- Closes the lower end of a drone's rear landing leg and stands on the ground.
- The leg is an upright carbon tube, 7 mm outside and 5 mm inside. Its cut end is 4 mm above the ground, which is the datum.
- It lands on grass and sometimes on paving, and may slide. Sinking into the turf does no harm at this leg.
- Load: at worst the whole weight, 19 N, on one leg, or 15 N sideways at the ground.
- Four a year. It stays on for the life of the leg.

A bare carbon end would fray on paving, so the tip covers it. The outside continues the tube at 7 mm and is 4 mm high. The lower edge is rounded by 2.5 mm, so that it slides instead of catching.

A spigot reaches 12 mm up into the tube. At 4.7 mm it leaves 0.15 mm all round for epoxy, and its top edge is bevelled to start easily. The tube stands on the shoulder, so weight doesn't load the glue. The 15 N side load acts 4 mm below the shoulder and bends the spigot with 60 N mm, about 6 MPa.

It is sintered in PA12, which is tough and needs no tooling, and built with the spigot upright.

The model, in CadQuery:

```python
"""Leg tip."""

import cadquery as cq

LEG, LEG_BORE = 7, 5
BOND = 0.3
LEAD_IN = 0.5
FOOT_HEIGHT = 4
FOOT_SPIGOT = 12


def turned(profile):
    """A profile of (radius, height), revolved about z."""
    return cq.Workplane("XZ").polyline(profile).close().revolve(360, (0, 0), (0, 1))


def spigot():
    r, top = (LEG_BORE - BOND) / 2, FOOT_HEIGHT + FOOT_SPIGOT
    return [(LEG / 2, FOOT_HEIGHT), (r, FOOT_HEIGHT), (r, top - LEAD_IN), (r - LEAD_IN, top), (0, top)]


tip = turned([(0, 0), (LEG / 2, 0), *spigot()]).faces("<Z").edges().fillet(2.5)

result = tip
```
